Measured from the floor of a 37 mm bore, with a 1.6 mm fillet in its corner, the chamber of this press-tool gas spring ends at 85.5 mm against a seal cartridge, whose outer face is at 99.5 mm. The rod must be 25 mm across to give 736 daN at 150 bar, travel 80.5 mm between floor and cartridge, and reach 100 mm when it is in. It must not pass the cartridge, whose inner face is solid from 29.8 to 36.4 mm across. A slit wear band, 34 mm inside, 36.93 mm outside and 2.4 mm wide, travels with its inner end. Gas must pass that end freely at 0.8 m/s, and any extra gas space inside the rod flattens the rise of force. A polyurethane seal rides on it for a million strokes. The press loads the tip with up to 23.6 kN; an M6 handle screws into it. We need 8,000 a year.

Room of 85.5 mm less 80.5 mm of travel leaves a 5 mm head. I turn it in one piece with the rod, 36 mm across, so the stop has no joint. Its rim carries a groove 34 mm across and 2.5 mm wide for the wear band, and four 2 mm holes let gas through.

The material is tempered 42CrMo4. The skin is hardened, ground to 24.96 mm, and hard chromed and polished to 25.00 mm, since the seal's life depends on this surface. A shallow relief beside the head gives the grinding wheel its run-out, with a 1.2 mm fillet at the root.

From the inner end I drill 17 mm wide and 82 mm deep, which adds 19 cm³ of gas and leaves a 4 mm wall. The handle's M6 hole is drilled 11 mm deep from the tip, so 3 mm of metal stays between the two drill points. The tip's edge is rounded by 1 mm to lead it through the seal.

The part in CadQuery (millimetres):

```python
"""Piston rod."""

import cadquery as cq
from math import radians, tan

STROKE = 80
TRAVEL = STROKE + 0.5  # with a reserve before the rod's head meets the floor
BREAK, LEAD_ANGLE = 0.2, 20  # broken edges; slope from the relief up to the ground skin
CARBIDE_POINT = 140
M6 = 6
M6_CORE = 5
BODY_L = 112
FLOOR = 12.5
ROD_D, TIP_Z, TIP_FILLET = 25, BODY_L + STROKE + 1, 1
CHROME = 0.02  # a side, which brings the ground rod to size
ROD_R, ROD_L = ROD_D / 2 - CHROME, TIP_Z - TRAVEL - FLOOR
HEAD_R, HEAD_H, HEAD_CHAMFER = 18, 5, 1.2  # the stop at both ends of the travel
WEAR_R, WEAR_Z, WEAR_W = 17, 1.7, 2.5  # its groove for the wear ring
BYPASSES, BYPASS_D, BYPASS_R = 4, 2, 15  # throttle the gas through the head: a rod that is let go lands at 4 m/s
RELIEF_R, RELIEF_W, RELIEF_FILLET = 12.4, 1.5, 1.2  # root of the head, and run-out for the grinding wheel
HOLLOW_D, HOLLOW_DEPTH = 17, 82  # more gas, for a flatter rise of force
PULL_THREAD, PULL_DRILL, PULL_SINK = 8, 11, 7  # ISO M6 for the pulling handle
LEAD = tan(radians(LEAD_ANGLE))


def point(d, angle):
    """Length of a drill's or countersink's point."""
    return d / 2 / tan(radians(angle / 2))


rod = (
    cq.Workplane("XZ")
    .moveTo(0, 0)
    .lineTo(HEAD_R - HEAD_CHAMFER, 0)
    .lineTo(HEAD_R, HEAD_CHAMFER)
    .lineTo(HEAD_R, WEAR_Z)
    .lineTo(WEAR_R, WEAR_Z)
    .lineTo(WEAR_R, WEAR_Z + WEAR_W)
    .lineTo(HEAD_R, WEAR_Z + WEAR_W)
    .lineTo(HEAD_R, HEAD_H - BREAK)
    .lineTo(HEAD_R - BREAK, HEAD_H)
    .lineTo(RELIEF_R + RELIEF_FILLET, HEAD_H)
    .tangentArcPoint((RELIEF_R, HEAD_H + RELIEF_FILLET), relative=False)
    .lineTo(RELIEF_R, HEAD_H + RELIEF_W - (ROD_R - RELIEF_R) / LEAD)
    .lineTo(ROD_R, HEAD_H + RELIEF_W)
    .lineTo(ROD_R, ROD_L - TIP_FILLET)
    .tangentArcPoint((ROD_R - TIP_FILLET, ROD_L), relative=False)
    .lineTo(0, ROD_L)
    .close()
    .revolve(360, (0, 0, 0), (0, 1, 0))
)

bypasses = (
    cq.Workplane("XY")
    .polarArray(BYPASS_R, 0, 360, BYPASSES)
    .circle(BYPASS_D / 2)
    .extrude(HEAD_H)
)

hollow = (
    cq.Workplane("XZ")
    .polyline([
        (0, 0),
        (HOLLOW_D / 2 + BREAK, 0),
        (HOLLOW_D / 2, BREAK),
        (HOLLOW_D / 2, HOLLOW_DEPTH),
        (0, HOLLOW_DEPTH + point(HOLLOW_D, CARBIDE_POINT)),
    ])
    .close()
    .revolve(360, (0, 0, 0), (0, 1, 0))
)

pull = (
    cq.Workplane("XZ", origin=(0, 0, ROD_L))
    .polyline([
        (0, 0),
        (PULL_SINK / 2, 0),
        (M6 / 2, -point(PULL_SINK - M6, 60)),
        (M6 / 2, -PULL_THREAD),
        (M6_CORE / 2, -PULL_THREAD),
        (M6_CORE / 2, -PULL_DRILL),
        (0, -PULL_DRILL - point(M6_CORE, CARBIDE_POINT)),
    ])
    .close()
    .revolve(360, (0, 0, 0), (0, 1, 0))
)

result = rod.cut(bypasses).cut(hollow).cut(pull)
```
